- Holds a blade in its sliding carrier; the user presses the blade in and a button sets it free. 200,000 a year, two a knife.
- Datum: x from the blade's middle, y rearward from the knife's nose, z down from the carrier's flat seat.
- Seat: y 72.5 to 82.5, with a 2.2 screw at y 75 and a Ø3 peg at y 80 that takes pull.
- Blade: 0.8 thick. Its notch runs from y 39.6 to 43, roof at z 0.4. Behind that a hook, y 43 to 45.5, reaches down to z 1.9. From there the edge slopes up at 30°, to z -3.5 at y 55, and so leads the blade in over the catch.
- The catch must press on the notch's roof and bear on the hook's flank at y 43 with 20 N, 2,400 times a minute.
- The button pushes one long edge, x 2 to 3, down to z 2.6, anywhere from y 41 to 51.
- Insertion: no more than 8 N a blade.
- Grease, water, food acids.

The whole job fits in one flat leaf: fixed at the rear, free at the front, with the hook standing in a window. Stainless 301 strip is corrosion-proof enough here and springy as rolled, so the part is only blanked and tumbled.

- The leaf is 0.6 x 6.2 x 41.7 mm. Its tip starts at y 40.8, which leaves a 2.2 mm bar between tip and window. That bar stands in the notch, its whole thickness against the hook's flank.
- The window is 2 mm wide, for a 0.8 mm blade.
- Lying flat, the leaf is pressed down 0.4 mm by the notch's roof, about 1 N, so it can't drift out.
- Inserting bends it 1.9 mm at a 29.5 mm lever: about 4.7 N downward. On the hook's 30° slope, with friction of 0.2 (11°), the push on the blade is 4.7 x tan 41° = 4.1 N, within the 8 N.
- The hardest case is the button at y 51, a 21.5 mm lever: 3 x 190,000 x 0.6 x 2.6 / (2 x 21.5²) = 960 MPa. The strip must therefore be ordered in a spring-hard temper.
- A Ø3 hole on the peg takes the pull, so the screw only clamps.

CAD program (CadQuery, mm):

```python
"""Latch spring. Leaf spring under the tang; the hook stands in its window, and the notch's roof holds it down by the preload; drawn unbent."""

import cadquery as cq

HOOK_Y = 43
CARRIER_REAR = 82.5
LATCH_T = 0.6
LATCH_W = 6.2
LATCH_WINDOW = 2
LATCH_TIP = 40.8
LATCH_SCREW_Y = 75
LATCH_PEG_Y = 80
LATCH_PEG_D = 3

window = (
    cq.Workplane("XY")
    .center(0, HOOK_Y + 4)
    .rect(LATCH_WINDOW, 8)
    .extrude(LATCH_T)
    .edges("|Z")
    .fillet(0.3)
)

latch = (
    cq.Workplane("XY")
    .center(0, (LATCH_TIP + CARRIER_REAR) / 2)
    .rect(LATCH_W, CARRIER_REAR - LATCH_TIP)
    .extrude(LATCH_T)
    .edges("|Z")
    .fillet(0.6)
    .cut(window)
    .cut(cq.Workplane("XY").center(0, LATCH_SCREW_Y).circle(1.15).extrude(LATCH_T))
    .cut(cq.Workplane("XY").center(0, LATCH_PEG_Y).circle(LATCH_PEG_D / 2).extrude(LATCH_T))
)

result = latch
```
